This is the half of a toy robot's left leg that faces the other leg; 60,000 are needed a year. From the hip axis on the leg's seam (y back, z up, mm), the outer half's 5.4 mm screw bosses end on the seam at (-7, -24), (-8, -61) and (-11.5, -121). They take 2.6 x 8 mm screws with 4.9 mm heads. The leg swings 6.1 degrees each way on a 3 mm rod at the hip, beside a pelvis rib 18.3 inward. An 11 mm eccentric, 4 thick and centred on the seam, turns with 1.9 throw about z = 18 and pushes with 66 N in mid-stroke, shared with the outer half. The pelvis rib that carries the crank stands 2.5 inward of the seam, from z = 12.5 to 23.5. A fixed 4 mm rod crosses at (9, -5.5) and carries a link that hangs inside the leg. The foot's post, 14 wide, enters from below; its 3 mm pins, 22 long, lie at (0, -127) and (9, -132.5). The toy's middle plane is 28 inward.

The leg is a hollow ABS shell, injection moulded with 1.8 mm walls and parted on the seam, so that the link has room inside. The screw heads sink in wells on this side, where the other leg hides them.

A boss 13 mm long carries the hip rod and ends 0.25 mm short of the pelvis rib. Its hole is narrowest, 3.1 mm, in the middle, because core pins draw out both ways.

The eccentric runs in a fork with a slot of 11.16 mm. This half of it is 1.8 mm thick and takes 33 N, up to 9.7 mm above the slot's floor: 33 × 9.7 / (1.8 × 10.4² / 6) = 10 MPa.

The fixed rod moves 1.1 mm against the swinging leg, so its hole is 7 mm. The front ankle pin turns in a hole that narrows to 3.08 mm. A notch in the bottom clears the post and stops a forced foot. Half a shin panel, half an ankle guard and a calf pod are moulded on.

The part in CadQuery (millimetres):

```python
"""Left leg inner."""

import math
import cadquery as cq

SIDE = cq.Plane.named("YZ")  # outlines in y and z, heights toward the robot's left
PLAN = cq.Plane.named("XY")
WALL = 1.8
DRAFT = 1.0
RIB_DRAFT = 0.65
BORE_DRAFT = 0.56
SHELL_DRAFT = 2.0
SHUT_OFF_DRAFT = 3.0
REACH = 20  # rooms run this far past the parting
BOSS_D = 5.4
WELL_D, WELL_BORE, WELL_FLOOR = 8.4, 5.6, 1.6
WAIST_Z = 202
HIP_Z = 172
ANKLE_Z = 45
LEG_X = 28
CRANK_Z = -12
THROW = 1.9
ECCENTRIC_D = 11
ROD_D = 3
LINK_ROD_D = 4
LINK_OFFSET = (9, -5.5)
HIP = HIP_Z - WAIST_Z
CROTCH_RIB = (8.1, 9.7)
FORK_HALF = 16
LEG_L = HIP_Z - ANKLE_Z
LEG_TOP, LEG_BOTTOM, HIP_WAIST = 8, -138, 11.1
LEG_ROWS = [(-142, -16, 21.5, 13.5, 0.88), (-124, -16.3, 21.5, 13.5, 0.88), (-112, -17.6, 20, 13.5, 0.88), (-90, -20, 21.5, 15.4, 0.84), (-68, -22.3, 21.5, 17.3, 0.84), (-58, -22, 18.5, 16.2, 0.84), (-48, -18.5, 17.5, 15.2, 0.82), (-37, -20, 19, 17.3, 0.78), (-18, -20.5, 20, 17.5, 0.76), (-8, -19, 19.5, 15.6, 0.74), (0, -16.5, 18.5, 11.2, 0.74), (12, -12, 16, 7, 0.74)]
SHIN_AT, SHIN_LEAN = (-21.6, -60), 5.6
SHIN_PANEL, SHIN_RISE = [(11.2, 5), (11.6, -4), (6, -39.5)], 2.4  # from SHIN_AT, along the shin
SHIN_BOSSES = [([(4.6, -7), (3.4, -31)], 3.2), ([(4.4, 1.6), (4.4, -7.6)], 4.4)]  # the spine and the block on it, with their rise
CALF_ROWS = [(-107.5, -8, 8, 18, 0.74), (-100, -11.6, 11.6, 22.3, 0.76), (-87, -13.4, 13.4, 23.9, 0.78), (-74, -12, 12, 22.8, 0.78), (-66, -8, 8, 20.8, 0.76)]
CALF_ENDS, CALF_STUDS_Y, CALF_STUDS_Z = (-106.5, -67), 6.2, range(-97, -76, 5)
CALF_TAIL, CALF_TAIL_H = [(9.4, -94), (11.9, -117.4)], 16.4
KNEE_Z = -50
LEG_BARS = [(-45, 3.2, 1.2, 12.2), (-48.7, 3.2, 1.7, 12.4), (-52.4, 3.2, 1.2, 12.2), (-24, 2, 0.6, 6), (-28.5, 2, 0.6, 8)]  # z, width, rise, half length
ANKLE_NOTCH = (-7.1, 18.8)  # its ends stop a forced foot at 9 degrees
ANKLE_PIN_L, ANKLE_CAP_X = 22, 13.6  # the caps hang below the leg from here outward
LEG_SCREWS = [(-7, -24), (-8, -61), (-11.5, -121)]
GUARD_ROWS = [(-143, -20, 24.6, 18.5, 0.9), (-130, -24, 25, 18.3, 0.9), (-120, -22.5, 25, 17, 0.92), (-109, -19.5, 24.6, 16, 0.94)]
GUARD_OUTLINE = [(-32, -112.6), (32, -112.6), (32, -130), (14, -130), (9.5, -137.2), (-9.5, -137.2), (-14, -130), (-32, -130)]
GUARD_LOUVRES = [(-23.4, -117.2, 6, 14.6), (-24.6, -122.8, 4, 16), (-25.8, -127.3, 4.2, 17.8)]  # y, z, width, half length


def tan(angle):
    return math.tan(math.radians(angle))


def polar(radius, angle):
    return radius * math.cos(math.radians(angle)), radius * math.sin(math.radians(angle))


def phase(c):
    return math.atan2(c.imag, c.real)


def rect(u0, u1, v0, v1, radius=0):
    return [(u0, v0, radius), (u1, v0, radius), (u1, v1, radius), (u0, v1, radius)]


def flipped(points):
    return [(-p[0], *p[1:]) for p in reversed(points)]


def mirrored(points):
    """A whole outline from its half at positive u."""
    return points + flipped(points)


def corners(points, inset=0.0):
    """The corners of an outline moved in by inset, with radii that fit their sides."""
    ring = [complex(*p[:2]) for p in points]
    turn = math.copysign(1, sum((a.conjugate() * b).imag for a, b in zip(ring, ring[1:] + ring[:1])))
    out = []
    for point, before, here, after in zip(points, ring[-1:] + ring, ring, ring[1:] + ring[:1]):
        a, b = here - before, after - here
        bend = phase(b / a)
        moved = here + 1j * (a / abs(a) + b / abs(b)) * turn * inset / (1 + math.cos(bend))
        radius = min(point[2], 0.49 * min(abs(a), abs(b)) / math.tan(abs(bend) / 2)) if point[2:] and point[2] else 0
        out.append((moved.real, moved.imag, radius and max(radius - inset * turn * math.copysign(1, bend), 0.15)))
    return out


def sides(points, place):
    """The lines and arcs round a list of corners; place turns (u, v) into a point."""
    ring, turns = [complex(*p[:2]) for p in points], []
    for point, before, here, after in zip(points, ring[-1:] + ring, ring, ring[1:] + ring[:1]):
        a, b, radius = (here - before) / abs(here - before), (after - here) / abs(after - here), point[2]
        half_bend = abs(phase(b / a)) / 2
        lead = radius * math.tan(half_bend)
        spots = [here - a * lead, here + (b - a) / abs(b - a) * radius * (1 / math.cos(half_bend) - 1), here + b * lead] if radius else [here]
        turns.append([place(s.real, s.imag) for s in spots])
    edges = []
    for turn, following in zip(turns, turns[1:] + turns[:1]):
        if len(turn) > 1:
            edges.append(cq.Edge.makeThreePointArc(*turn))
        edges.append(cq.Edge.makeLine(turn[-1], following[0]))
    return edges


def filled(edges):
    return cq.Face.makeFromWires(cq.Wire.assembleEdges(edges))


def flank(a, b, on):
    """The plane or cone between two edges of a drafted outline."""
    start, end = a.positionAt(0), b.positionAt(0)
    if a.geomType() == "LINE":
        return cq.Face.makeFromWires(cq.Wire.makePolygon([start, a.positionAt(1), b.positionAt(1), end], close=True))
    centre, far_centre = a.arcCenter(), b.arcCenter()
    if (far_centre - centre).cross(on.zDir).Length > 1e-6:
        return cq.Face.makeRuledSurface(a, b)
    axis = (start - centre).cross(a.tangentAt(0))
    section = cq.Face.makeFromWires(cq.Wire.makePolygon([start, end, far_centre, centre], close=True))
    wedge = cq.Solid.revolve(section, math.degrees(a.Length() / a.radius()), centre, centre + axis)
    return next(f for f in wedge.Faces() if f.geomType() != "PLANE")


def stack(points, levels, on=PLAN):
    """An outline carried through levels (height, inset)."""
    rings = [sides(corners(points, inset), lambda u, v: on.toWorldCoords((u, v, h))) for h, inset in levels]
    flanks = [flank(a, b, on) for lower, upper in zip(rings, rings[1:]) for a, b in zip(lower, upper)]
    return cq.Solid.makeSolid(cq.Shell.makeShell([filled(rings[0]), filled(rings[-1]), *flanks]))


def pad(points, h0, h1, on=PLAN, draft=DRAFT, inset=0.0, edge=0.0, past=0.0):
    """An outline, true at h0, extruded with draft to h1, where edge chamfers it; it runs on behind h0 by past."""
    way, rise = math.copysign(1, h1 - h0), abs(h1 - h0) - edge
    levels = [(h0 - way * past, inset - past * tan(draft)), (h0 + way * rise, inset + rise * tan(draft))]
    if not draft and not edge:
        base = filled(sides(corners(points, inset), lambda u, v: on.toWorldCoords((u, v, levels[0][0]))))
        return cq.Solid.extrudeLinear(base, on.zDir * (h1 - levels[0][0]))
    return stack(points, levels + [(h1, levels[1][1] + edge)] * bool(edge), on)


def cushion(points, half, on=PLAN, draft=DRAFT, edge=0.0):
    """An outline drafted away from the parting on both sides."""
    levels = [(half - edge, (half - edge) * tan(draft))] + [(half, (half - edge) * tan(draft) + edge)] * bool(edge)
    return stack(points, [(-h, inset) for h, inset in reversed(levels)] + [(0, 0)] + levels, on)


def turned(profile, at=(0, 0), start=37):
    """A profile (radius, height) revolved about the normal of the side plane."""
    across, up = polar(1, start)
    face = filled(sides(corners(profile), lambda r, h: SIDE.toWorldCoords((at[0] + r * across, at[1] + r * up, h))))
    return cq.Solid.revolve(face, 360, SIDE.toWorldCoords((*at, 0)), SIDE.toWorldCoords((*at, 1)))


def peg(at, d, h0, h1, draft=DRAFT, edge=0.0):
    """A round peg, d across at h0, drafted toward h1, where edge rounds it."""
    return turned([(0, h0), (d / 2, h0), (d / 2 - abs(h1 - h0) * tan(draft), h1, edge), (0, h1)], at)


def hole(at, d, h0, h1):
    return peg(at, d, h0, h1, draft=0)


def bore(at, d, h0, h1):
    """A cored hole, d across at h0, that opens toward h1, where its pin is drawn."""
    return peg(at, d, h0, h1, -BORE_DRAFT)


def rib(u0, u1, v0, v1, h0):
    """A rib whose edge stands at h0 and which thickens toward the wall."""
    return pad(rect(u0, u1, v0, v1), h0, 45, SIDE, -RIB_DRAFT)


def common(a, b):
    return a.intersect(b).Solids()[0]


def within(room, features):
    """Bosses, ribs and reliefs that don't touch each other, cut back to a room."""
    outside = cq.Solid.makeBox(600, 600, 600, cq.Vector(-300, -300, -300)).cut(room)
    return cq.Compound.makeCompound(features).cut(outside).Solids()


def well(at, meet, socket=1.2):
    """The tube that sinks a screw's head; its socket locates the other shell's boss."""
    return peg(at, WELL_D, meet - socket, 45, -RIB_DRAFT)


def well_bore(at, meet):
    floor, mouth, seat = meet + WELL_FLOOR, meet + 60, BOSS_D / 2 + 0.08
    return turned([(0, meet - 1.3), (seat + 0.15, meet - 1.3), (seat, meet), (1.4, meet), (1.4, floor), (WELL_BORE / 2, floor), (WELL_BORE / 2 + 60 * tan(RIB_DRAFT), mouth), (0, mouth)], at)


def row_at(rows, v):
    """The row at v, on curves that pass through the given rows and never overshoot them."""
    rates = [[(q - p) / (b[0] - a[0]) for p, q in zip(a, b)] for a, b in zip(rows, rows[1:])]
    slopes = [rates[0], *([2 * p * q / (p + q) if p * q > 0 else 0 for p, q in zip(a, b)] for a, b in zip(rates, rates[1:])), rates[-1]]
    k = min(max(sum(r[0] <= v for r in rows) - 1, 0), len(rows) - 2)
    step = rows[k + 1][0] - rows[k][0]
    t = (v - rows[k][0]) / step
    return [(1 + 2 * t) * (1 - t) ** 2 * a + t * (1 - t) ** 2 * step * p + t * t * (3 - 2 * t) * b + t * t * (t - 1) * step * q for a, b, p, q in zip(rows[k], rows[k + 1], slopes[k], slopes[k + 1])]


def arch(row, skirt=0.0):
    """One section of a half shell: drafted from the parting, rounded over the crown."""
    v, u0, u1, height, full = row
    spot = lambda u, h: SIDE.toWorldCoords((u, v, h))
    middle, lean = (u0 + u1) / 2, full * height * tan(SHELL_DRAFT)
    shoulder = full * ((u1 - u0) / 2 - lean)
    edges = [
        cq.Edge.makeBezier([spot(u1, 0), spot(u1 - lean, full * height), spot(middle + shoulder, height), spot(middle, height)]),
        cq.Edge.makeBezier([spot(middle, height), spot(middle - shoulder, height), spot(u0 + lean, full * height), spot(u0, 0)]),
    ]
    base = [spot(u0, 0), *([spot(u0, -skirt), spot(u1, -skirt)] if skirt else []), spot(u1, 0)]
    return cq.Wire.assembleEdges(edges + [cq.Edge.makeLine(a, b) for a, b in zip(base, base[1:])])


def hull(rows, wall=0.0):
    """A sculpted half body lofted through rows; with a wall, the room inside it."""
    count, length, arches = 2 * len(rows), rows[-1][0] - rows[0][0], []
    for k in range(count + 1):
        v = rows[0][0] + length * k / count
        row, ahead, behind = row_at(rows, v), row_at(rows, v + 1), row_at(rows, v - 1)
        walls = [wall * math.hypot(1, (ahead[i] - behind[i]) / 2) for i in (1, 2, 3)]
        arches.append(arch((v, row[1] + walls[0], row[2] - walls[1], row[3] - walls[2], row[4]), REACH * (wall > 0)))
    return cq.Solid.makeLoft(arches)


def trim(points, wall, draft=RIB_DRAFT):
    """The drafted outline that closes the ends of a sculpted half body."""
    return pad(points, 0, 45, SIDE, draft, wall, past=REACH + 1)


def bulge(points, height, wall, draft=DRAFT, edge=0.0):
    """A pad that rises from the parting; with a wall, the room inside it."""
    return pad(points, 0, height - wall, SIDE, draft, wall, edge and max(edge - 0.6 * wall, 0.2), past=1.5 * (wall > 0))


def bump(at, d, height, wall, draft=2.0, edge=1.5):
    """A round cap that rises from the parting; with a wall, the room inside it."""
    return peg(at, d - 2 * wall, -1.5 * (wall > 0), height - wall, draft, max(edge - wall, 0.3))


SHIN = cq.Plane(origin=(0, *SHIN_AT), xDir=(1, 0, 0), normal=(0, *polar(1, 180 + SHIN_LEAN)))


def shin_pad(outline, rise, wall=0.0):
    """Half of a plate on the shin, drafted away from the leg's seam."""
    top, bottom, half = outline[0][1], outline[-1][1], max(u for u, v in outline)
    spots = [SHIN.toWorldCoords((0, v, h)) for v, h in ((top, rise), (bottom, rise), (bottom, -10), (top, -10))]
    profile = [(p.y, p.z) for p in spots]
    edges = [(-8, top + 1), (outline[0][0], top + 1), *outline[1:-1], (outline[-1][0], bottom - 1), (-8, bottom - 1)]
    return common(pad(profile, 0, half + 2, SIDE, 3, wall, past=1.5 * (wall > 0)), pad(edges, 0, rise + 1, SHIN, 8, wall, past=6))


def leg_body(wall=0.0):
    """The half of a leg that lies toward +x, with its half of the shin panel and the ankle guard, and one calf pod."""
    y, z = SHIN_AT
    shin = [(y + (z - v) * tan(SHIN_LEAN), v) for v in (-112, -50)]
    outline = [(-30, LEG_TOP), (30, LEG_TOP), (30, -150), (-30, -150), (-30, -118), *shin, (-30, -44)]
    body = common(common(hull(LEG_ROWS, wall), trim(outline, wall)), trim(rect(-40, 40, LEG_BOTTOM, 20), wall, SHUT_OFF_DRAFT))
    pod = common(hull(CALF_ROWS, wall), trim(rect(-20, 20, *CALF_ENDS), wall, 2))
    guard = common(hull(GUARD_ROWS, wall), trim(GUARD_OUTLINE, wall))
    return (
        cq.Workplane(obj=body)
        .union(bump((0, KNEE_Z), 14.5, 21.3, wall, edge=2.5))
        .union(shin_pad(SHIN_PANEL, SHIN_RISE, wall))
        .union(pod)
        .union(bulge(mirrored(CALF_TAIL), CALF_TAIL_H, wall, edge=0.8))
        .union(guard)
        .union(bulge(rect(-7.6, 7.6, -137, -114.5, 7.4), 22.5, wall, edge=1.6))
        .union(bump((0, -135), 14, 25, wall, SHUT_OFF_DRAFT, 3.5))
        .val()
    )


def ankle_notches():
    """For the foot's tower, and under the ankle cap."""
    return [pad(rect(*ANKLE_NOTCH, LEG_BOTTOM - 6, LEG_BOTTOM + 2.6), 0, 7.7, SIDE, past=1), pad(rect(-7.3, 7.3, LEG_BOTTOM - 7, LEG_BOTTOM + 3.6), 0, ANKLE_CAP_X, SIDE, past=1)]


def leg_half():
    room, slot, crank = leg_body(WALL / 2), ECCENTRIC_D / 2 + 0.08, CRANK_Z - HIP
    hip_face, (link_y, link_z) = LEG_X - CROTCH_RIB[1] - 0.25, LINK_OFFSET
    pin_end, r = ANKLE_PIN_L / 2 + 0.6, ROD_D / 2 + 0.04
    ankle_boss = turned([(r + 0.05, 7.2), (3.5, 7.2), (3.7, 25), (0.9, 25), (1.05, pin_end), (r, pin_end)], (0, -LEG_L))

    part = leg_body()
    part = part.fuse(*[bar(row_at(LEG_ROWS, z)[1] - out, z, width, half) for z, width, out, half in LEG_BARS]).clean()
    part = part.fuse(*[bar(y, z, width, half) for y, z, width, half in GUARD_LOUVRES]).clean()
    for outline, rise in SHIN_BOSSES:
        part = part.fuse(shin_pad(outline, rise)).clean()
    part = part.fuse(*[peg((s * CALF_STUDS_Y, z), 2.8, 16, row_at(CALF_ROWS, z)[3] - 0.1, 3, 0.8) for z in CALF_STUDS_Z for s in (1, -1)]).clean()

    # the eccentric runs in this fork
    fork = [(FORK_HALF - 3, LEG_TOP - 1), (FORK_HALF, LEG_TOP + 2, 2), (FORK_HALF - 1, crank - 3, 6), (10, crank + 5, 2), (slot, crank + 5, 0.8), (slot, crank - THROW - slot - 0.3, 4.5)]
    part = part.fuse(pad(mirrored(fork), 0, 1.8, SIDE, 0)).clean()
    part = part.cut(leg_body(WALL)).clean()

    part = part.fuse(peg((0, 0), 7, 10, hip_face), peg((0, 0), 7, 10, 5)).clean()
    # the ankle's pins end at a step and at a rib
    pin_stop = rib(link_y - 0.6, link_y + 0.6, link_z - LEG_L - 5, link_z - LEG_L + 2, pin_end)
    part = part.fuse(*within(room, [ankle_boss, pin_stop, rib(3, 15, -17.3, -16, 1.8)])).clean()
    part = part.fuse(*within(room, [well(at, 0) for at in LEG_SCREWS])).clean()

    part = part.cut(*[bore((0, 0), ROD_D + 0.1, HIP_WAIST, x) for x in (0, 20)]).clean()
    part = part.cut(*[well_bore(at, 0) for at in LEG_SCREWS], hole(LINK_OFFSET, LINK_ROD_D + 3, 5, 20)).clean()
    return part.cut(*ankle_notches()).clean()


def bar(front, z, width, half):
    """A chamfered bar across the front of a leg."""
    plan = [(-1, front, 0), (half, front + half * tan(SHELL_DRAFT), 5), (half + 0.4, front + 11), (-1, front + 11)]
    blank = cushion(plan, width / 2 + 0.1, draft=12, edge=0.8).translate(cq.Vector(0, 0, z))
    return common(blank, pad(rect(-60, 0, z - width / 2, z + width / 2), 0, 30, SIDE, RIB_DRAFT))


piece = leg_half()

result = cq.Workplane(obj=piece).mirror("YZ")
```
